- Function: takes the drive from a motor's worm to an upright shaft in a small cleaning robot, 40:1.
- Datum: shaft axis, heights from the worm's axis.
- Worm: acetal, single start, right hand, module 0.5, pitch radius 2.5, tip radius 3.0, axis 12.5 from the shaft.
- Shaft: knurled 2.5 seat from a 3.6 collar at −3.6 up to +1.95, then 2.0. The wheel is pushed on from above.
- Upper bearing face at +2.7, against which the wheel limits the shaft's lift.
- Housing walls at least 10.9 from the shaft axis, nearest on the motor's side.
- Torque 13.5 mN m at 200 rpm; 63 mN m for two seconds when stalled.
- Greased and enclosed, with up to 1.5 hours' running per charge.
- 200,000 wheels a year.

The 12.5 spacing less the worm's 2.5 leaves a pitch radius of 10, which is 40 teeth of module 0.5. PA6 runs against the acetal worm, because unlike plastics wear less on each other.

The teeth are straight. The worm's lead angle is only atan(0.25/2.5) = 5.7°, and the backlash and the thread's sloping flanks leave room for the skew, so the moulded wheel leaves its tool without turning.

Stalled, the teeth see 63/10 = 6.3 N. The worm covers about 3.3 mm of the 4 mm face at the pitch line, so root stress is 6.3 / (3.3 × 0.5 × 0.39) = 10 MPa if evenly loaded. Nylon bears several times that.

The rim is joined to the hub by a central web 1.5 thick, so no section is heavy enough to sink and distort the teeth. The hub is 6 long, far longer than the web, to grip the knurls over a useful length. It rests on the collar and stops 0.3 short of the upper bearing. Its bore is 2.42 for the 2.5 seat.

The model, in build123d:

```python
"""Worm wheel."""

from functools import cache
from math import acos, cos, degrees, pi, radians, sin, tan
from build123d import *

DRAFT = 1.0
SEAT_D = 2.5
SHOULDER_T = 0.8
GRIP = 0.08
PLATE_Z = 20.0
PLATE_TOP, CASE_TOP = PLATE_Z + 1.5, 34.0
MODULE, BACKLASH = 0.5, 0.08
WHEEL_TEETH = 40
MOTOR_SIZE = (20.0, 15.0, 25.0)
WORM_Z = PLATE_TOP + MOTOR_SIZE[1] / 2
WHEEL_Z0 = PLATE_TOP + 3.1 + SHOULDER_T
WHEEL_Z1 = CASE_TOP - 2.6
ADD = Mode.ADD
CUT = Mode.SUBTRACT
ON_FLOOR = (Align.CENTER, Align.CENTER, Align.MIN)
ORIGIN = [(0, 0)]


def polar(r, angle, centre=(0, 0)):
    return centre[0] + r * cos(radians(angle)), centre[1] + r * sin(radians(angle))


def outline(*points):
    """A closed outline. (x, y) is a corner, (x, y, r) a rounded one, [x, y] a point that an arc passes between its neighbours."""
    with BuildSketch() as s:
        with BuildLine():
            corners = [k for k, p in enumerate(points) if isinstance(p, tuple)]
            for a, b in zip(corners, corners[1:] + corners[:1]):
                via = points[(a + 1) % len(points)]
                ThreePointArc(points[a][:2], tuple(via), points[b][:2]) if isinstance(via, list) else Line(points[a][:2], points[b][:2])
        make_face()
        for x, y, r in [p for p in points if len(p) == 3]:
            fillet(s.vertices().sort_by_distance((x, y, 0))[0], r)
    return s.sketch


def prism(sketch, z0, z1, mode=ADD, draft=DRAFT, plane=Plane.XY):
    """Extrudes a sketch from z0 to z1; it narrows by the draft on the way."""
    solids = []
    for face in sketch.faces():
        solid = Solid.extrude(face, (0, 0, z1 - z0))
        if draft:
            sides = [f for f in solid.faces() if abs(f.normal_at().Z) < 0.5]
            solid = solid.draft(sides, Plane.XY if z1 > z0 else -Plane.XY, draft)
        solids.append(plane.location * Pos(0, 0, z0) * solid)
    add(solids, mode=mode)


def pins(at, d, z0, z1, mode=ADD, draft=0.0):
    """Round bosses or holes, d across at z0, narrowing by the draft toward z1."""
    h = abs(z1 - z0)
    with Locations(*[Pos(x, y, z0) * Rot(0 if z1 > z0 else 180, 0, 0) for x, y in at]):
        if draft:
            Cone(d / 2, d / 2 - h * tan(radians(draft)), h, align=ON_FLOOR, mode=mode)
        else:
            Cylinder(d / 2, h, align=ON_FLOOR, mode=mode)


def spin(profile, at=ORIGIN, mode=ADD):
    """Revolves a (radius, height) outline about upright axes."""
    solid = Solid.revolve(Plane.XZ * profile.face(), 360, Axis.Z)
    add([Pos(x, y) * solid for x, y in at], mode=mode)


def bore(d, z0, z1, lead=0.25):
    """A bore on the axis, with a lead-in at both ends."""
    spin(outline((0, z0), (d / 2 + lead, z0), (d / 2, z0 + lead), (d / 2, z1 - lead), (d / 2 + lead, z1), (0, z1)), mode=CUT)


def gear(teeth, module=MODULE, shift=0.0):
    """Involute teeth, 20 degrees, with a tooth on +x. Shifted teeth keep the plain tip circle."""
    r = module * teeth / 2
    base, tip, root = r * cos(radians(20)), r + module, r - (1.25 - shift) * module
    thick = module * (pi / 2 + 2 * shift * tan(radians(20))) - BACKLASH
    involute = lambda radius: degrees(tan(acos(base / radius)) - acos(base / radius))
    half = lambda radius: degrees(thick / (2 * r)) + involute(r) - involute(max(radius, base))
    points = []
    for a in (360 * k / teeth for k in range(teeth)):
        flank = [polar(root, a - half(root)), list(polar(r, a - half(r))), polar(tip, a - half(tip))]
        back = [polar(tip, a + half(tip)), list(polar(r, a + half(r))), polar(root, a + half(root))]
        if base > root + 0.2:
            flank.insert(1, polar(base, a - half(base)))
            back.insert(2, polar(base, a + half(base)))
        points += flank + back
    return outline(*points)


@cache
def make_worm_wheel():
    """Origin on the shaft's axis at the middle of the teeth, level with the worm's axis"""
    low, high, rim = WHEEL_Z0 - WORM_Z, WHEEL_Z1 - WORM_Z, MODULE * WHEEL_TEETH / 2 - 2
    with BuildPart() as p:
        prism(gear(WHEEL_TEETH), -2, 2, draft=0)
        for side in (-1, 1):
            spin(outline((2.5, side * 2), (2.6, side * 0.75), (rim - 0.1, side * 0.75), (rim, side * 2)), mode=CUT)
        pins(ORIGIN, 5, -2, low)
        pins(ORIGIN, 5, 2, high)
        bore(SEAT_D - GRIP, low, high)
    return p.part


result = make_worm_wheel()
```
